With its water tank full, our cleaning robot goes light on its front caster. Ballast at the front left cures that: at least 200 g in all, made up as nine identical layers on two posts. Please design the layer; we use 450,000 a year.

Measured from the robot's centre, x forward and y left, the posts stand at (107, 71) and (94, 96) mm. They taper from 5.3 mm at the seats to 4.8 mm at the top, 26.8 mm above the seats. A screw with a 7 mm washer goes into each post and must clamp the stack, not the post.

Neighbours leave x from 84 to 118 and y from 60 to 112 mm, all inside a round wall of 146.8 mm radius about the robot's centre. The space is indoors, but mop water makes it damp.

Nine layers have to stand just above the 26.8 mm posts, so each is 3 mm thick: the stack is nominally 27 mm high, and the washers would bear on it with 0.2 mm to spare. That is too little. Cold-rolled strip of this thickness can be 0.15 mm thin, and nine such layers stand only 25.65 mm high, 1.15 mm below the tops of the posts: the washers would clamp the posts and leave the stack loose. The designer of the chassis, which carries the posts, is therefore asked to shorten them by 1.5 mm, to 25.3 mm above the seats. Even the thinnest stack then stands 0.35 mm above them, and the washers clamp the layers. The plate itself suits posts of that height. Mild steel is dense, cheap and easily pierced and blanked in one progressive die, which suits 450,000 a year. Zinc keeps the damp off.

The outline fills the space, 30 by 48 mm, with the outer front corner cut off along a slope to stay inside the round wall. Corners have a 3 mm radius. Two 5.5 mm holes pass over the thick ends of the posts.

The net area is about 1,074 mm². Times 3 mm and 7.85 g/cm³, that is 25.3 g a plate and 228 g for nine, above the 200 g asked for. The plate is flat and has no bends, so the layers lie tight on each other.

CAD program (FreeCAD, mm):

```python
"""Counterweight."""

import FreeCAD as App
import Part
from FreeCAD import Vector

WEIGHT = [(86, 62), (116, 62), (116, 84), (92, 110), (86, 110)]  # counterweight: it keeps the caster down when the tank is full
WEIGHT_T = 3
WEIGHT_POSTS = [(107, 71), (94, 96)]


def holes(d, points, z0, z1):
    return [Part.makeCylinder(d / 2, z1 - z0, Vector(x, y, z0)) for x, y in points]


outline = Part.makePolygon([Vector(x, y, 0) for x, y in WEIGHT + WEIGHT[:1]])
plate = Part.Face(outline).extrude(Vector(0, 0, WEIGHT_T))
corners = [e for e in plate.Edges if e.BoundBox.ZLength > WEIGHT_T / 2]
plate = plate.makeFillet(3, corners)
plate = plate.cut(holes(5.5, WEIGHT_POSTS, -1, WEIGHT_T + 1))

result = plate
Part.show(result)
```
